The raised rear deck of a sweeper covers the litter bay and carries the dust filter. Its datum is the middle of its front edge, with y rearward. It rests on two side plates whose outer faces are 361 mm from the centre line, and ends at y = 482. Dusty air rises between cross walls at y = 89 and y = 428 into a filter of 580 × 400 mm centred at y = 240, on a gasket 10 mm wide.

The filter's box has feet 372 mm from the centre line, and the body shell is screwed on at 432 mm, at y = 272 and 432. Removable side covers stand 484 mm out, with their top edge 80 mm below the deck. Cables pass down on both sides, outside the side plates. Filter, shaker and fan weigh 8.5 kg and vibrate. 150 a year, outdoors.

This deck has to seal, carry vibrating units and overhang the side plates by 109 mm on each side. I use 3 mm S235, laser-cut, folded and welded to the frame.

Each long side is bent down into a lip 75 mm high that leans out to 484 mm. It stiffens the overhang where the shell is screwed on, and ends 5 mm above the side cover, so the joint looks closed and the cover still comes off.

The air opening is 540 × 323 mm. It stays at least 6 mm clear of each cross wall, which leaves metal for their welds, and lies at least 10 mm inside the gasket's inner edge.

Six holes take pressed-in M6 nuts for the filter box, so it can be fitted from above. Four 6.6 mm holes pass the shell's screws from below, and two 28 mm holes take cable grommets.

The model, in CadQuery:

```python
"""Hump. Drawn about the vehicle's origin, on the ground: the brief's datum, the middle of the front edge, is at y = 408, and the deck's top at z = 712."""

import math
import cadquery as cq

SIDES = (1, -1)  # left, right
CLEAR = {3: 3.4, 4: 4.5, 5: 5.5, 6: 6.6, 8: 9, 10: 11, 12: 13.5, 16: 17}  # clearance holes; tapped holes are drawn at the thread's size
CLINCH = {4: (5.4, 7.9, 2), 5: (6.4, 8.7, 2), 6: (8.7, 11, 4)}  # hole, body, height
DECK_T = 3
SEAM = 0.08  # each edge of a welded seam stands back by this
DECK_Z, HUMP_Z, DECK_X = 385, 712, 470
DECK_END, HUMP_START, HUMP_END = 239, 408, 890
BAND_OUT = 14
SLOPE_BEVEL, HUMP_BEVEL = 36, 75
RISER_Y = 497
NICHE_Y = 836
FILTER = (580, 400, 80)
FILTER_BOX_X = 360
SHELL_SCREWS = [(432, y) for y in (680, 840)]
FILTER_BOX_SCREWS = [(s * (FILTER_BOX_X + 12), y) for s in SIDES for y in (470, 650, 825)]
LARGE_WAY = 28
HUMP_WAY = (400, 780, LARGE_WAY)

# The slope in front of the hump, and where its bevel meets the hump's
RUN, RISE = HUMP_START - DECK_END, HUMP_Z - DECK_Z
SLOPE = math.hypot(RUN, RISE)
FOOT = (SLOPE_BEVEL * SLOPE - HUMP_BEVEL * RUN) / RISE  # the bevel's lower front corner, behind HUMP_START

# The bend between top and bevel: inside radius DECK_T, outside twice that
BEVEL_W = math.hypot(BAND_OUT, HUMP_BEVEL)
BEND = math.atan2(HUMP_BEVEL, BAND_OUT)
BEND_BACK = 2 * DECK_T * math.tan(BEND / 2)
FLAT_X = DECK_X - BEND_BACK

# The front edges stand back for their welds to the slope
TOP_FRONT = HUMP_START + SEAM + DECK_T * math.tan(math.atan2(RISE, RUN) / 2)
bevel_normal = cq.Vector(HUMP_BEVEL, 0, BAND_OUT)
slope_normal = cq.Vector(BAND_OUT, FOOT, -HUMP_BEVEL).cross(cq.Vector(0, RUN, RISE))
BEVEL_BACK = SEAM + DECK_T * math.tan(bevel_normal.getAngle(slope_normal) / 2)


def bend_point(r, angle):
    """A point of the bend's section, at an angle from the vertical."""
    return FLAT_X + r * math.sin(angle), HUMP_Z - 2 * DECK_T + r * math.cos(angle)


def bevel_front(down):
    """The y of the bevel's front edge, at a distance down the bevel."""
    lean = FOOT / BEVEL_W
    return HUMP_START + lean * down + BEVEL_BACK * math.hypot(1, lean)


# Half of the top, with its bend
top = (
    cq.Workplane("XZ", origin=(0, HUMP_END, 0))
    .moveTo(0, HUMP_Z)
    .lineTo(FLAT_X, HUMP_Z)
    .threePointArc(bend_point(2 * DECK_T, BEND / 2), bend_point(2 * DECK_T, BEND))
    .lineTo(*bend_point(DECK_T, BEND))
    .threePointArc(bend_point(DECK_T, BEND / 2), (FLAT_X, HUMP_Z - DECK_T))
    .lineTo(0, HUMP_Z - DECK_T)
    .close()
    .extrude(HUMP_END - TOP_FRONT)
)

# The bevel, drawn on its outer face
bevel = (
    cq.Workplane(cq.Plane(origin=(DECK_X, 0, HUMP_Z), xDir=(0, 1, 0), normal=bevel_normal.toTuple()))
    .polyline([
        (bevel_front(BEND_BACK), -BEND_BACK),
        (HUMP_END, -BEND_BACK),
        (HUMP_END, -BEVEL_W),
        (bevel_front(BEVEL_W), -BEVEL_W),
    ])
    .close()
    .extrude(-DECK_T)
)

hump = top.union(bevel).mirror("YZ", union=True)

# dusty air rises to the filter
way = (
    cq.Sketch()
    .rect(FILTER[0] - 40, NICHE_Y - RISER_Y - 16)
    .vertices()
    .fillet(10)
    .moved(cq.Location(cq.Vector(0, (RISER_Y + NICHE_Y) / 2, 0)))
)

hump = (
    hump.faces(">Z")
    .workplane(origin=(0, 0, HUMP_Z))
    .placeSketch(way)
    .cutThruAll()
    .faces(">Z")
    .workplane(origin=(0, 0, HUMP_Z))
    .pushPoints([(s * x, y) for x, y in SHELL_SCREWS for s in SIDES])
    .hole(CLEAR[6])
    .pushPoints(FILTER_BOX_SCREWS)
    .hole(CLINCH[6][0])
    .pushPoints([(s * HUMP_WAY[0], HUMP_WAY[1]) for s in SIDES])
    .hole(HUMP_WAY[2])
)

result = hump
```
